This piece joins both legs of a walking toy to its pelvis. 150,000 a year, greased, indoors. The hip axis is x, with 0 in the middle; y is back, z up.
- Pelvis walls hold it at x ±12.4 to 13.8 and near ±28, in 11.1 bores. Behind each bore the wall has a slot 3.04 high, back to y 12.35.
- Legs swing on it in 11.2 bores from about ±29 to ±32. A leg rib at ±40.8 to 42.6, bore 8.8, must locate each leg sideways. Legs stop at 11°, on the edges of a window behind the bore, z ±3.8 and back to y 12.65.
- Link eyes: 3.5 bore, 1.2 thick, at x ±39.8, y 10.5.
- A clutch ring, 16 across, underside at z 4.7, has a sleeve down to z 0.6. It sinks 1.1, and the sleeve must then meet a stop. Its four lugs, 3 wide, reach radius 10.4 at 45°. A spring, 12.6 outside, 1 wire, 6.7 long, presses it up with 9 N.
- A 2.5 upright shaft runs on z; its pinion's top is at z -4.0.
- A crown gear on an axis at z -11.5 needs backing at x 4.7.

Each leg pushes up with 57 N at x ±38.

Shaft, crown gear and clutch all have to sit true to each other, so I make one acetal moulding of it, which also runs on greased steel and plastic. The middle is a cup of 16.4 bore with four slots for the ring's lugs and a post that centres the spring and stops the ring's sleeve. Its floor carries the shaft's bearing, 3.2 long, right above the pinion. A pad hangs from it 0.03 behind the crown gear, so the mesh can't open far.

The journals are 11 across, with an 8.6 neck for the leg's rib and a flange outside it. The load bends them with 57 × 10 = 570 N·mm at the pelvis wall. Cored to three upright webs, to keep the walls thin, they see about 8 MPa. A web 3 thick runs back to y 12.25. It carries the 3.4 link stubs and is the stop for a forced leg. The mould parts through the journals.

The part in CadQuery (millimetres):

```python
"""Hip yoke. Both hip journals and link stubs. Between them lie the clutch's cup, the pinion's bearing and the pad behind the crown gear, which together set the mesh."""

import math
import cadquery as cq

LINK_X, LINK_Y = 39.8, 10.5  # the leg link hangs behind hip and ankle
CRANK_DROP = 11.5
BEARING_RIB = 1.8
LEAD_IN = 0.6
DRAFT = math.tan(math.radians(0.7))  # ribs, bosses and pockets
FREE = 0.12
SHAFT_D = 2.5  # between a shaft's seats: thicker than their knurls, which so pass its bearings
MODULE = 0.5
CENTRE_PLAY = 0.05
PINION_TEETH = 9
END_PLAY = 0.15
CRANKSHAFT_D = 3
CROWN_Z = (2.2, -0.8, -2.4, -5)  # from its pitch plane: the front of its hub, the roots of its teeth, its back, and the end of its hub
CROWN_X = MODULE * PINION_TEETH / 2 + CENTRE_PLAY
JOURNAL_D, JOURNAL_NECK, STUB_D, WEB_T = 11, 8.6, 3.5, 3  # hip yoke
FRAME_RIB_X = 12.4
HIP_RIB_X = 40.8
CLUTCH_D = 16
CLUTCH_Z = 6.3
CLUTCH_T = 1.6
CLUTCH_LUGS = 4
CLUTCH_LUG = (3, 10.4)
YOKE_FLOOR, YOKE_POST, CLUTCH_LIFT = (-3.7, -2), -0.5, 1.1
CLUTCH_SPRING_WIRE, CLUTCH_SPRING_OUTER = 1, 12.6
LINK_T = 1.2
STUB_PLAY = 0.1


def post(d, tip, root):
    """A boss or cored hole: d across at its tip, with draft toward its root."""
    length = abs(root - tip)
    cone = cq.Solid.makeCone(d / 2, d / 2 + DRAFT * length, length, cq.Vector(0, 0, tip), cq.Vector(0, 0, root - tip))
    return cq.Workplane(obj=cone)


def drafted(us, vs, tip, root):
    """A rectangle at `tip` along z, carried to `root` with draft."""
    width, depth = us[1] - us[0], vs[1] - vs[0]
    growth = 2 * DRAFT * abs(root - tip)
    return (
        cq.Workplane("XY", origin=(sum(us) / 2, sum(vs) / 2, tip))
        .rect(width, depth)
        .workplane(offset=root - tip)
        .rect(width + growth, depth + growth)
        .loft(ruled=True)
    )


def turned(profile):
    """A body of revolution about z through (r, z)."""
    return cq.Workplane("XZ").polyline(profile).close().revolve(360, (0, 0, 0), (0, 1, 0))


def bore(length, d):
    """A hub's bore, with a lead-in at both ends."""
    r = d / 2
    return turned([(0, 0), (r + 0.15, 0), (r, 0.3), (r, length - 0.3), (r + 0.15, length), (0, length)])


(low, floor), (lug_w, lug_end) = YOKE_FLOOR, CLUTCH_LUG
r, neck, cup = JOURNAL_D / 2, JOURNAL_NECK / 2, CLUTCH_D / 2 + 0.2
inner, outer, web_end = HIP_RIB_X - END_PLAY, HIP_RIB_X + BEARING_RIB + END_PLAY, LINK_X - LINK_T / 2 - 0.1
collar = FRAME_RIB_X - 0.2
journal = turned([
    (0, cup + 0.2), (r, cup + 0.3), (r, collar - 1.3), (r + 1.2, collar - 1.2), (r + 1.2, collar - 0.5),
    (r + 0.7, collar), (r, collar + 0.04), (r, inner - 0.05), (neck, inner),
    (neck, outer), (r, outer + 0.05), (r, outer + 1.3), (r - 0.4, outer + 1.6), (0, outer + 1.7),
]).rotate((0, 0, 0), (0, 1, 0), 90)
stub = turned([
    (0, web_end - 3), ((STUB_D - STUB_PLAY) / 2, web_end - 3), ((STUB_D - STUB_PLAY) / 2, HIP_RIB_X - 0.45),
    (STUB_D / 2 - 0.2, HIP_RIB_X - 0.25), (0, HIP_RIB_X - 0.25),
]).rotate((0, 0, 0), (0, 1, 0), 90).translate((0, LINK_Y, 0))

edge = LINK_Y + STUB_D / 2
web = (
    cq.Workplane("YZ")
    .polyline([
        (0, -WEB_T / 2), (edge - LEAD_IN, -WEB_T / 2), (edge, LEAD_IN - WEB_T / 2),
        (edge, WEB_T / 2 - LEAD_IN), (edge - LEAD_IN, WEB_T / 2), (0, WEB_T / 2),
    ])
    .close()
    .extrude(web_end, both=True)
)

back, pad_end = CROWN_X - CROWN_Z[2] + 0.03, CRANKSHAFT_D / 2 + 1.5 - CRANK_DROP
pad = (
    cq.Workplane("XZ")
    .polyline([(back, low + 0.5), (back + 0.04, pad_end + 1), (back + 0.5, pad_end), (back + 1.8, pad_end), (back + 3, low + 0.5)])
    .close()
    .extrude(3, both=True)
    .intersect(drafted((0, cup), (-2.5, 2.5), pad_end, 0))
)

yoke = journal.union(stub).mirror("YZ", union=True).union(web)
for end in (low, CLUTCH_Z - 0.3):
    yoke = yoke.union(post(2 * cup + 3.2, end, 0))
yoke = (
    yoke.union(pad)
    .cut(post(2 * cup, floor, CLUTCH_Z))
    .union(post(CLUTCH_SPRING_OUTER - 2 * CLUTCH_SPRING_WIRE - 0.4, YOKE_POST, floor))
)

# the slots of the ring's lugs
slot = drafted((cup - 1, lug_end + 0.5), (-lug_w / 2 - 0.03, lug_w / 2 + 0.03), CLUTCH_Z - CLUTCH_T - CLUTCH_LIFT - 0.4, CLUTCH_Z)
for i in range(CLUTCH_LUGS):
    yoke = yoke.cut(slot.rotate((0, 0, 0), (0, 0, 1), (i + 0.5) * 360 / CLUTCH_LUGS))

# the journals are cored to three upright webs
cores = (
    drafted((cup + 2.1, outer + 0.2), (1.2, 3), 1, JOURNAL_D)
    .mirror("XZ", union=True)
    .mirror("YZ", union=True)
    .mirror("XY", union=True)
)
yoke = yoke.cut(cores)

yoke = yoke.cut(bore(YOKE_POST - low, SHAFT_D + FREE).translate((0, 0, low)))

result = yoke
```
